Inside a truck's control cabinet, one plate carries the electronics, so that they can be wired on the bench and fitted as a unit. 300 a year.

Datum: x forward from the steering axis, z up from the floor, in mm.

- Cabinet inside: x -8 to 380, z 1,234 to 1,827. The plate stands on spacers 6 long.
- M6 fixing screws at x 40 and 270, z 1,272, and at x 40 and 330, z 1,803.
- Units with ears 4 thick, on M4 x 8 screws: computer at (215, 1,680), holes ±122/±55; safety controller at (290, 1,510) and converter at (260, 1,360), holes ±62 level; inertial sensor at (105, 1,350), holes ±34 upright.
- Circuit board at (130, 1,500) on four self-clinching M3 standoffs, ±60/±40, needing 4.2 holes.
- The units weigh 4.5 kg together. The truck shakes on floor joints.

The units screw on from the front, and nobody can hold nuts behind a plate that stands 6 mm off the wall. So the threads must be in the plate itself. At 4 mm thick it gives M4 a full diameter of thread, and an 8 mm screw through a 4 mm ear ends flush with the back.

That thickness is stiffer than 4.5 kg of units would need, which does no harm on a shaking truck. The plate stays flat, with no folded edges.

I use DC01 sheet, zinc-plated, because it is smooth and soft enough for the standoffs to clinch into. It is laser-cut to 356 x 572 mm with 8 mm corners, then drilled and tapped. That leaves about 16 mm at the sides for fingers and cables, and 5 mm at the top. The four fixing holes are 6.6 mm, to take up the spread between cabinet and post.

CAD program (FreeCAD, mm):

```python
"""Mounting plate, drawn lying flat: (x, y) are the brief's (x, z), and z runs from the plate's back to the face that carries the units."""

import FreeCAD as App
import Part
from FreeCAD import Vector

CLEAR = {3: 3.4, 4: 4.5, 5: 5.5, 6: 6.6, 8: 9, 10: 11, 12: 13.5, 14: 16, 20: 22}


def grid(us, vs):
    return [(u, v) for u in us for v in vs]


def both(y):
    return (-y, y)


def moved(points, by):
    return [(u + by[0], v + by[1]) for u, v in points]


SMALL_HOLES = grid([0], both(34))
CAB_X = (-12, 384)
CAB_Z = (1230, 1832)
MOUNT_T = 4
CAB_LOW_SCREWS, CAB_TOP_SCREWS = grid((40, 270), [1272]), grid((40, 330), [1803])
COMPUTER_AT, COMPUTER_HOLES = (215, 1680), grid(both(122), both(55))
SAFETY_AT, CONVERTER_AT, IMU_AT, MODULE_HOLES = (290, 1510), (260, 1360), (105, 1350), grid(both(62), [0])
BOARD_AT = (130, 1500)
BOARD_HOLES = grid(both(60), both(40))


def span(u0, u1, v0, v1, t, r):
    box = Part.makeBox(u1 - u0, v1 - v0, t, Vector(u0, v0, 0))
    corners = [e for e in box.Edges if e.BoundBox.ZLength > t / 2]
    return box.makeFillet(r, corners)


def holes(points, d, t):
    return [Part.makeCylinder(d / 2, t + 2, Vector(u, v, -1)) for u, v in points]


def plate(blank, t, *drilled):
    """A flat plate on z = 0 with its holes, given as (places, diameter)."""
    drills = []
    for points, d in drilled:
        drills += holes(points, d, t)
    return blank.cut(drills).Solids[0]


devices = moved(COMPUTER_HOLES, COMPUTER_AT) + moved(MODULE_HOLES, SAFETY_AT) + moved(MODULE_HOLES, CONVERTER_AT) + moved(SMALL_HOLES, IMU_AT)

result = plate(
    span(CAB_X[0] + 20, CAB_X[1] - 20, CAB_Z[0] + 20, CAB_Z[1] - 10, MOUNT_T, 8),
    MOUNT_T,
    (CAB_LOW_SCREWS + CAB_TOP_SCREWS, CLEAR[6]),
    (devices, 4),
    (moved(BOARD_HOLES, BOARD_AT), 4.2),
)
Part.show(result)
```
